We need a lifting point for each end of a degreaser's tank, which is lowered into its frame and may have to come out again for repair. That makes 40 a year.

The lug goes on the end wall, 384 mm wide, of 2 mm stainless 304. Take the wall's top edge as zero. A 2 mm deck lies on that edge, flush with the wall's outer face. At 133 mm up, the tank's rim ends only 7 mm inboard of that face, and the sling has to pass it.

Drained, the tank weighs about 100 kg, still to be checked on a scale. It hangs from a spreader beam, with slings that may lean outward by 10°. Let one lug take the whole 1,000 N, because the tank can tip as it leaves the floor. The shackle has a 20 mm pin and eyes 40 mm across, which must clear the deck.

The sling has to pass outside the rim, so the lug is a flat plate on the outer face of the wall. It is laser cut from 5 mm stainless 304, which welds to the wall, and tumbled so that its edges do not cut hands or slings.

It is 60 mm wide and reaches 50 mm down the wall. Two sides and the lower edge give 160 mm of weld. The 22 mm hole takes the 20 mm pin. Its centre is 28 mm over the wall's edge, or 26 mm over the deck, which leaves 6 mm under the shackle's eye. The upper corners are cut off, and at least 14 mm of metal stays round the hole.

A straight pull hardly loads it: 1,000 N on (60 - 22) x 5 = 190 mm² is 5 N/mm². The leaning sling counts for more. It pulls outward with 174 N at the top of the hole, 39 mm up. That is 6.8 N m on 60 x 5² / 6 = 250 mm³, or 27 N/mm².

The part in build123d (millimetres):

```python
"""Lifting lug."""

from build123d import *

LUG_W = 60
LUG_DROP = 50
SOLE_T = 5


def rod(d, z0, z1, places=((0, 0),), plane=Plane.XY, mode=Mode.ADD):
    """Round bosses from z0 to z1 over the plane."""
    with BuildSketch(plane.offset(z0), mode=Mode.PRIVATE) as section:
        with Locations(*places):
            Circle(d / 2)
    extrude(section.sketch, z1 - z0, mode=mode)


def bore(d, z0, z1, places=((0, 0),), plane=Plane.XY):
    rod(d, z0, z1, places, plane, Mode.SUBTRACT)


def prism(points, z0, z1, radius=0, plane=Plane.XY, mode=Mode.ADD):
    """An outline with rounded corners, from z0 to z1 over the plane."""
    with BuildSketch(plane.offset(z0), mode=Mode.PRIVATE) as section:
        Polygon(*points, align=None)
        if radius:
            fillet(section.vertices(), radius)
    extrude(section.sketch, z1 - z0, dir=plane.z_dir, mode=mode)


with BuildPart() as lug:
    prism([(-LUG_W / 2, -LUG_DROP), (LUG_W / 2, -LUG_DROP), (LUG_W / 2, 30), (12, 55), (-12, 55), (-LUG_W / 2, 30)], 0, SOLE_T, 4)
    bore(22, 0, SOLE_T, [(0, 28)])

result = lug.part
```
